This plate rides along a gantry beam and carries a lifting ram and two drives; 60 a year. Positions are x from the ram's centreline and z from the plate's mid-height. Behind it sit four guide blocks, 90 mm high, M10 threads on 52 x 72 mm, at x ±275, z −165 and +173. In front stand two webs, 20 mm thick, at x ±165, z −245 to +195, each with M10 threads at z −190, −80, 30 and 140 and pressed 8 mm dowels at −135 and +85; the dowel spacing scatters by ±0.07 mm. Webs may lean 0.5 mrad. A 96 mm pinion passes through at x −255, z 53, inside a drive plate 146 x 286 mm. A shelf plate covers x 177 to 367, z −243 to −53. The lift pushes upright with 11.7 kN at peak.

Two round holes would fight the dowels' ±0.07 mm scatter. The lower dowel gets a reamed 8 mm hole, the upper an upright slot, 10 x 8.08 mm. The slot's flanks are held to ±0.03 mm, so a web leans (4.07 − 4.003) / 220 = 0.3 mrad at most. The slot carries no upright load; the M10 screws' friction does, 4 x 25 x 0.15 = 15 kN a web.

The plate is S235, 740 x 490 x 20 mm, plasma-cut and then milled. Its width takes in the shelf plate, and its lower edge is level with the webs. Block seats 91 mm high are milled 1.5 mm deep in one set-up with the dowel holes and slots.

Drive plate and shelf lie over some block screws, so those heads sink into 11 mm counterbores. A 104 mm hole clears the pinion by 4 mm all round.

The part in CadQuery (millimetres):

```python
"""Carriage plate."""

import math
import cadquery as cq


def grid(us, vs):
    return [(u, v) for u in us for v in vs]


def row(count, pitch, middle=0):
    return [middle + (i - (count - 1) / 2) * pitch for i in range(count)]


PITCH = {4: 0.7, 5: 0.8, 6: 1, 8: 1.25, 10: 1.5, 12: 1.75, 16: 2}
CLEAR = {4: 4.5, 5: 5.5, 6: 6.6, 8: 9, 10: 11, 12: 13.5, 16: 17.5}
X_RAIL_Z = (2188, 2526)
GUIDE = {30: dict(wide=90, holes=grid(row(2, 52), row(2, 72)))}
MODULE = 3
TEETH = 30
RACK_W = 30
PINION_R = MODULE * TEETH / 2
X_RACK_BACK = 2478
Z_RACK_BACK = -430
CAR_W = 740
CAR_Z = (2108, 2598)
CAR_T = 20
CAR_R = 5
CAR_SEAT = 1.5
CAR_MID = sum(CAR_Z) / 2
X_BLOCKS = grid(row(2, 550), X_RAIL_Z)
X_BLOCK_SCREWS = [(x + u, z + v) for x, z in X_BLOCKS for u, v in GUIDE[30]["holes"]]
CB10 = 18
CB10_H = 11
CLAMP_HOLE_D, CLAMP_HOLES = 9, grid(row(2, 200), row(2, 160, CAR_MID))  # for the milling fixture
WEB_X = 165
WEB_T = 20
WEB_Z = 2328
WEB_BACK_SCREWS = row(4, 110)
WEB_DOWELS = row(2, 220)
DOWEL_SLOT_L = 10
DOWEL_SLOT_W = 8.08
RED_Z = (-105, 90)
RED_W = 124
X_DRIVE = (-255, X_RACK_BACK - RACK_W + MODULE - PINION_R)
PINION_HOLE = 104
DRIVE_Z = (-143, 143)
DRIVE_T = 15
DRIVE_SCREWS = [(-50, -120), (50, -120), (-28, 120), (28, 120)]
JACK_H = 20
JACK_GAP = 10
JACK_SCREWS = row(2, 60)
JACK_Z = X_DRIVE[1] + DRIVE_Z[0] - JACK_GAP - JACK_H / 2
Z_DRIVE = (Z_RACK_BACK + RACK_W - MODULE + PINION_R, 2324)
Z_PLATE_X = WEB_X + WEB_T / 2
Z_HOUSING_T = 35
Z_REDUCER_X = Z_PLATE_X + DRIVE_T + Z_HOUSING_T + RED_W / 2
SHELF_TOP = Z_DRIVE[1] + RED_Z[0]
SHELF_SCREWS = grid((-93, 45), (-89, 61))
X_TAB_SCREWS = grid((-350,), row(2, 40, 2265))
POST_X = -300
POST_SCREWS = (-50, 85)
POST_TAP = 18
CAR_CLAMP_X = (-120, 120, 345)
CAR_CLAMP_Z = 2576
LEAD_CLIP_X, LEAD_CLIP_TAP = row(3, 200), 10


def tap_drill(d):
    return round(d - PITCH[d] + 0.01, 1)


def blind_thread(d, face, depth):
    """A tapped hole from the face, depth along the axis; its core hole runs three pitches further and ends in the drill's point."""
    way, r = math.copysign(1, depth), tap_drill(d) / 2
    floor = face + depth + way * 3 * PITCH[d]
    return (
        cq.Workplane("XZ")
        .polyline([
            (0, face),
            (d / 2, face),
            (d / 2, face + depth),
            (r, face + depth),
            (r, floor),
            (0, floor + way * r * math.tan(math.radians(31))),
        ])
        .close()
        .revolve(360, (0, 0, 0), (0, 1, 0))
    )


def shifted(points, by):
    return [(u + by[0], v + by[1]) for u, v in points]


WEB_XS = (-WEB_X, WEB_X)
CAR_WEB_SCREWS = grid(WEB_XS, [WEB_Z + z for z in WEB_BACK_SCREWS])
CAR_DOWEL_HOLES, CAR_DOWEL_SLOTS = (grid(WEB_XS, (WEB_Z + z,)) for z in WEB_DOWELS)
CAR_DRIVE_SCREWS = shifted(DRIVE_SCREWS, X_DRIVE)
CAR_SHELF_SCREWS = shifted(SHELF_SCREWS, (Z_REDUCER_X, SHELF_TOP))
CAR_JACK_SCREWS = shifted(grid(JACK_SCREWS, (0,)), (X_DRIVE[0], JACK_Z))
CAR_POST_SCREWS = [(POST_X + x, CAR_T / 2) for x in POST_SCREWS]
CAR_CLAMP_SCREWS, CAR_CLIP_SCREWS = grid(CAR_CLAMP_X, (CAR_CLAMP_Z,)), grid(LEAD_CLIP_X, (CAR_T / 2,))
BLOCK_SEAT_W = GUIDE[30]["wide"] + 1


def on_plate(points):
    return shifted(points, (0, -CAR_MID))


def make_carriage_plate():
    seats = (
        cq.Workplane("XZ", origin=(0, CAR_T, 0))
        .pushPoints([(0, z - CAR_MID) for z in X_RAIL_Z])
        .rect(CAR_W, BLOCK_SEAT_W)
        .extrude(CAR_SEAT)
    )
    plate = (
        cq.Workplane("XZ")
        .rect(CAR_W, CAR_Z[1] - CAR_Z[0])
        .extrude(-CAR_T)
        .edges("|Y")
        .fillet(CAR_R)
        .cut(seats)
        .pushPoints(on_plate([X_DRIVE])).hole(PINION_HOLE, CAR_T)
        .pushPoints(on_plate(CLAMP_HOLES)).hole(CLAMP_HOLE_D, CAR_T)
        .pushPoints(on_plate(X_BLOCK_SCREWS)).cboreHole(CLEAR[10], CB10, CB10_H, CAR_T)
        .pushPoints(on_plate(CAR_WEB_SCREWS)).hole(CLEAR[10], CAR_T)
        .pushPoints(on_plate(CAR_DRIVE_SCREWS + CAR_SHELF_SCREWS)).hole(10, CAR_T)
        .pushPoints(on_plate(CAR_JACK_SCREWS + CAR_DOWEL_HOLES)).hole(8, CAR_T)
        .pushPoints(on_plate(CAR_DOWEL_SLOTS)).slot2D(DOWEL_SLOT_L, DOWEL_SLOT_W, 90).cutBlind(-CAR_T)
        .pushPoints(on_plate(X_TAB_SCREWS)).hole(6, CAR_T)
        .pushPoints(on_plate(CAR_CLAMP_SCREWS)).hole(5, CAR_T)
    )
    post_thread = blind_thread(10, CAR_Z[1] - CAR_MID, -POST_TAP)
    for x, y in CAR_POST_SCREWS:
        plate = plate.cut(post_thread.translate((x, y, 0)))
    clip_thread = blind_thread(5, CAR_Z[0] - CAR_MID, LEAD_CLIP_TAP)
    for x, y in CAR_CLIP_SCREWS:
        plate = plate.cut(clip_thread.translate((x, y, 0)))
    return plate


result = make_carriage_plate()
```
